- Sets the height of a ball nut's bracket under a slide's table, so that the nut runs true to its screw.
- The gap differs from slide to slide, from 0.3 to 0.7 mm, and is measured at assembly.
- Datum: middle of the bracket's front edge.
- Bracket's top face, below: 36 along by 45 across, with a rib 6 x 30 standing across it, centred 6 from the edge.
- Four M5 screws pass at 16.5 and 29 along, 18 each side. They clamp the joint; the rib carries the thrust.
- Surroundings: grease and some dust.
- 200 slides a year, one in each.

A gap that varies by 0.4 mm calls for a set of thicknesses, not one part. The shim is cut flat by laser from stainless 304 sheet, which needs no coating to add to its thickness. One outline serves every thickness from 0.3 to 0.7 in steps of 0.02. Common sheet can stray by more than a step and is not stocked in such steps, so precision-rolled sheet is ordered for each. The laser's burrs are stoned off, and each shim is then measured with a micrometer and sorted to the nearest step by what it measures. A shim can be 0.01 off its step and the step 0.01 off the measured gap, so the shim chosen is within 0.02 of that gap. The nominal is 0.5.

It has the top face's outline, 36 x 45, so the screws clamp over solid support. A notch 9.3 deep and 30.6 wide, open to the front edge, clears the rib by 0.3 at its back and both ends; the shim then never takes the thrust. The holes are 5.5 for M5.

The part in CadQuery (millimetres):

```python
"""Nut shim. Each slide gets the thickness, 0.3 to 0.7 in steps of 0.02, that comes nearest to the gap between its table and its nut bracket at the drive end."""

import cadquery as cq

CLEAR = {3: 3.4, 4: 4.5, 5: 5.5}
CARRIAGE_X, CARRIAGE_L = 272, 180
BRACKET_SCREW_Y = 18
NUT_SCREW_XS = (70.5, 83)
CARRIAGE_NEAR = CARRIAGE_X + CARRIAGE_L / 2
BRACKET_W = 45
BRACKET_L = 36
SHIM_T, SHIM_GAP = 0.5, 0.3  # the shim sets the nut's height; the gap lies round the rib
RIB_W = 6
RIB_L = 30
NUT_RIB_AT = 6
NUT_X = CARRIAGE_NEAR - BRACKET_L  # the bracket's front edge
NUT_SCREWS = [(x, y) for x in NUT_SCREW_XS for y in (-BRACKET_SCREW_Y, BRACKET_SCREW_Y)]
NUT_BRACKET_HOLES = [(y, CARRIAGE_X + x - NUT_X) for x, y in NUT_SCREWS]  # across, along
SHIM_HOLES = [(x, y) for y, x in NUT_BRACKET_HOLES]
SHIM_NOTCH = (NUT_RIB_AT + RIB_W / 2 + SHIM_GAP, RIB_L + 2 * SHIM_GAP)  # depth, width

shim = (
    cq.Workplane("XY")
    .box(BRACKET_L, BRACKET_W, SHIM_T, centered=(False, True, False))
    .cut(cq.Workplane("XY").box(*SHIM_NOTCH, SHIM_T, centered=(False, True, False)))
    .faces(">Z")
    .workplane(origin=(0, 0, SHIM_T))
    .pushPoints(SHIM_HOLES)
    .hole(CLEAR[5])
)

result = shim
```
